The dirt bin of a robot vacuum lifts out from above and is emptied by taking off its cover. Positions are from the bin's centre, heights from its rim.

- Rim: 54.4 x 152 mm outside, 46.6 x 144.2 mm inside. A 3 mm foam seal lies on it and should be pressed to 2 mm.
- Filter: it stands in the bin's rear half (-x) and reaches up to the rim. The seal covers it too, as far as 2.3 mm behind the centre and 55 mm to each side, so only the flat plate may lie over it.
- Catches: at the middle of each short end, three ribs within 8 mm, reaching 75.9 mm from the centre, with feet 14 mm below the rim.
- Room: the opening round the cover is 55.6 x 156.6 mm. The bay's wall is 77.7 mm from the centre from 17 mm below the rim downward. The robot's lid has ribs 4.8 mm above the rim.
- Fingers must lift the full bin, 0.26 kg, by this cover, and open it without tools.
- 100,000 are needed a year.

Opening without tools calls for snaps, and ABS moulds well into them. The plate is 1.8 mm thick and sits 2 mm above the rim, so it stays 1 mm under the lid's ribs.

A latch at each end hooks under the catch ribs by about 0.7 mm. It has two legs with a barb between them and a finger tab below. The legs are about 16 mm long down to the barb and 1.4 mm thick: 1.5 x 1.4 x 0.7 / 16² = 0.6% strain, which ABS bears many times. The gap between the legs lets the mould form the barb without a slide.

The foam pushes up along the whole rim and over the filter, but only the ends hold. A rib 12 mm deep runs the length of the cover and carries that push to the latches.

Two finger wells, 10 mm deep, give a grip without height above the plate. Thumb and finger pinch the 16 mm between the wells, and across that pinch a man's thumb needs some 20 mm; a well 15 mm wide would keep it out. So each well is 21 mm wide at the top and 20 mm at its floor. It runs from the rib (x = 0.2), which is its rear wall, to x = 21.2; with their 1.6 mm wall the wells still clear the rim's inside by 0.5 mm.

CAD program (FreeCAD, mm):

```python
"""Bin cover. z = 0 at its underside."""

import math
import FreeCAD as App
import Part
from FreeCAD import Vector

DRAFT = 0.6
BIN_L = 48.4
BIN_W = 146.0
BIN_H = 57.0
BIN_WALL = 1.9
BIN_DRAFT = 1.0
BIN_GAP = 2.0
BIN_CATCH = 14.0
BIN_BARB = 0.7
BIN_LATCH_W, BIN_BARB_W, BIN_TAB = 24.0, 10.0, 6.0


def lean(height, angle=DRAFT):
    return height * math.tan(math.radians(angle))


def outline(x0, x1, y0, y1, z, r=0):
    """A closed rectangle at height z, with corners rounded to r."""
    if not r:
        return Part.makePolygon([Vector(x0, y0, z), Vector(x1, y0, z), Vector(x1, y1, z), Vector(x0, y1, z), Vector(x0, y0, z)])
    up = Vector(0, 0, 1)
    return Part.Wire([
        Part.makeLine(Vector(x0 + r, y0, z), Vector(x1 - r, y0, z)),
        Part.makeCircle(r, Vector(x1 - r, y0 + r, z), up, 270, 360),
        Part.makeLine(Vector(x1, y0 + r, z), Vector(x1, y1 - r, z)),
        Part.makeCircle(r, Vector(x1 - r, y1 - r, z), up, 0, 90),
        Part.makeLine(Vector(x1 - r, y1, z), Vector(x0 + r, y1, z)),
        Part.makeCircle(r, Vector(x0 + r, y1 - r, z), up, 90, 180),
        Part.makeLine(Vector(x0, y1 - r, z), Vector(x0, y0 + r, z)),
        Part.makeCircle(r, Vector(x0 + r, y0 + r, z), up, 180, 270),
    ])


def drafted(x0, x1, y0, y1, z0, z1, r=0, angle=DRAFT):
    """A solid that has the rectangle's outline at z0 and narrows by the draft angle toward z1."""
    d = lean(abs(z1 - z0), angle)
    start = outline(x0, x1, y0, y1, z0, r)
    end = outline(x0 + d, x1 - d, y0 + d, y1 - d, z1, r - d if r else 0)
    return Part.makeLoft([start, end], True, True)


def paired(x0, x1, y0, y1, z0, z1, r=0, angle=DRAFT):
    """The drafted solid and its mirror image on the right side."""
    return [drafted(x0, x1, y0, y1, z0, z1, r, angle), drafted(x0, x1, -y1, -y0, z0, z1, r, angle)]


def profile(points, x0, x1):
    """A polygon of (y, z) points, extruded from x0 to x1."""
    wire = Part.makePolygon([Vector(x0, y, z) for y, z in [*points, points[0]]])
    return Part.Face(wire).extrude(Vector(x1 - x0, 0, 0))


BIN_FLANGE = BIN_W / 2 + lean(BIN_H, BIN_DRAFT) + 2


def bin_outline(z, grow=0):
    """The bin's half length, half width and corner radius at height z."""
    grow += lean(z, BIN_DRAFT)
    return BIN_L / 2 + grow, BIN_W / 2 + grow, 4 + grow


BIN_CATCH_Z = -BIN_GAP - BIN_CATCH - 0.05


def bin_latch_slots():
    return paired(-BIN_BARB_W / 2, BIN_BARB_W / 2, BIN_FLANGE - 1.3, BIN_FLANGE + 3, 1.8, BIN_CATCH_Z)


flange, catch, tip = BIN_FLANGE, BIN_CATCH_Z, BIN_FLANGE - 0.1 - BIN_BARB
leg = [(flange + 1.8, 0), (flange + 1.35, catch - BIN_TAB), (flange + 0.35, catch - BIN_TAB), (flange + 0.15, -0.6), (flange - 0.45, 0)]
barb = [(flange + 0.8, catch), (flange + 0.8, catch - 3.6), (tip, catch - 0.45), (tip, catch)]

x, y, r = bin_outline(BIN_H, 2)
plate = Part.Face(outline(-x, x, -y, y, 0, r)).extrude(Vector(0, 0, 1.8))
tabs = paired(-BIN_LATCH_W / 2, BIN_LATCH_W / 2, flange - 2, flange + 1.8, 0, 1.8, angle=0)
cover = plate.multiFuse(tabs).removeSplitter()

# Lips inside the rim, the rib that carries the seal's push to the latches, and two finger grips
x, y, r = bin_outline(BIN_H, -BIN_WALL - 0.25)
lips = drafted(-x, x, -y, y, 0, -BIN_GAP - 2, r)
x, y, r = bin_outline(BIN_H, -BIN_WALL - 1.6)
lips = lips.cut(drafted(-x, x, -y, y, 0, -BIN_GAP - 2, r, -DRAFT))
lips = lips.cut(drafted(-30, 30, -58, 58, 0, -BIN_GAP - 2, angle=-DRAFT))
rib = drafted(-1.3, 0.2, 2 - BIN_W / 2, BIN_W / 2 - 2, 0, -12)
grips = paired(-1.2, 22.8, 6.4, 35.6, 0, -10, 6.6, 3)  # the rib is their rear wall
cover = cover.multiFuse([*lips.Solids, rib, *grips]).removeSplitter()
for pocket in paired(0.2, 21.2, 8, 34, 1.8, -8.3, 5, 3):  # wide enough for a thumb
    cover = cover.cut(pocket)

# Each latch has two tapered legs, a barb between them and a finger tab; 4 N on the tab frees it, at 0.6% of strain
legs = profile(leg, -20, 20).common(drafted(-BIN_LATCH_W / 2, BIN_LATCH_W / 2, -100, 100, 0, catch - BIN_TAB))
latch = legs.fuse(profile(barb, 0.3 - BIN_BARB_W / 2, BIN_BARB_W / 2 - 0.3))
for turn in (0, 180):
    cover = cover.fuse(latch.rotated(Vector(0, 0, 0), Vector(0, 0, 1), turn))
cover = cover.removeSplitter()
for slot in bin_latch_slots():
    cover = cover.cut(slot)

result = cover.removeSplitter()
Part.show(result)
```
